Wet grit flies about inside the cover of a cutting head, and the vertical guide rails behind its slide must be shielded from the side. One shield goes on each flank; the same part should fit both.
- The slide is 19 mm thick. y runs back from its front face, heights from its foot.
- Its side edge has M5 threads at y = 9.5, heights 30 and 250 mm. A hexagon post, 17 mm across flats, sticks out between them at height 140.
- The rails lie between the slide's back and a saddle face at y = 90, past which the shield travels up and down. On each side of the saddle a cheek stands forward to y = 85.5, from 79 to 85 mm out from the slide's edge.
- The head cover's side ends at y = 83.5, and its inner face is 83.5 mm out from the slide's edge. That gap at the cover's back should be closed too.
- At least the lowest 250 mm must be shielded; 120 a year.

One bend closes both gaps, but for narrow slits. The first leg lies on the slide's edge and runs back to y = 88, which leaves 2 mm to the passing saddle. The second turns outward for 77 mm. It stops 2 mm short of the passing cheek, and so leaves a slit of 6.5 mm to the cover's side. It lies behind the cover's rear edge, so the cover can be drawn off forward.

It carries no load, so 1.5 mm DC01 will do, laser-cut, folded and powder-coated against the wet. At 280 mm it is a little taller than asked, and its middle falls on the post at height 140. The notch for the post, 22 mm wide and open to the front, and the two 5.5 mm holes are therefore symmetrical about the middle. Turned upside down, the left shield is the right one, and the store keeps a single part.

The model, in FreeCAD:

```python
"""Way apron. Shields the guide rails from the side, and the gap at the cover's back; about the middle of its front edge, which lies at height 140 on the slide."""

import math

import FreeCAD as App
import Part
from FreeCAD import Vector

SIDES = (-1, 1)
CLEAR = {3: 3.4, 4: 4.5, 5: 5.5, 6: 6.6, 8: 9, 10: 11, 12: 13.5, 16: 17.5}
SKIN = 1.5  # thickness of the sheet
GUIDE_H = 36
BEAM_Y = 1137
BEAM_D = 250
BEAM_FRONT = BEAM_Y - BEAM_D / 2
SEAT_T = 8.5
SADDLE_T = 31
SADDLE_BACK = BEAM_FRONT - SEAT_T - GUIDE_H
SADDLE_Y = SADDLE_BACK - SADDLE_T
SLIDE_T = 19
RISER_T = 35
SCREW_Y = SADDLE_Y - GUIDE_H
SLIDE_BACK = SCREW_Y - RISER_T
SLIDE_Y = SLIDE_BACK - SLIDE_T
HEAD_POST_HS = (140, 610)
APRON_H, APRON_W, APRON_GAP, APRON_SCREW = 2 * HEAD_POST_HS[0], 77, 2, 110


def folded(width, depth, t, z):
    """Section of a bent sheet, at height z: its outer faces lie on x = 0 and y = depth."""
    outer = 2 * t  # bend radius outside; inside it is t
    c = Vector(outer, depth - outer, z)
    diagonal = Vector(-math.sqrt(0.5), math.sqrt(0.5), 0)

    p1 = Vector(width, depth, z)
    p2 = Vector(outer, depth, z)
    p3 = Vector(0, depth - outer, z)
    p4 = Vector(0, 0, z)
    p5 = Vector(t, 0, z)
    p6 = Vector(t, depth - outer, z)
    p7 = Vector(outer, depth - t, z)
    p8 = Vector(width, depth - t, z)

    edges = [
        Part.LineSegment(p1, p2).toShape(),
        Part.Arc(p2, c + diagonal * outer, p3).toShape(),
        Part.LineSegment(p3, p4).toShape(),
        Part.LineSegment(p4, p5).toShape(),
        Part.LineSegment(p5, p6).toShape(),
        Part.Arc(p6, c + diagonal * t, p7).toShape(),
        Part.LineSegment(p7, p8).toShape(),
        Part.LineSegment(p8, p1).toShape(),
    ]
    return Part.Face(Part.Wire(edges))


back = SADDLE_Y - APRON_GAP - SLIDE_Y
apron = folded(APRON_W, back, SKIN, -APRON_H / 2).extrude(Vector(0, 0, APRON_H))
apron = apron.cut(Part.makeBox(SKIN, SLIDE_T + 1, 22, Vector(0, 0, -11)))  # passes a cover post
for s in SIDES:
    apron = apron.cut(Part.makeCylinder(CLEAR[5] / 2, SKIN, Vector(0, SLIDE_T / 2, s * APRON_SCREW), Vector(1, 0, 0)))

result = apron
Part.show(result)
```
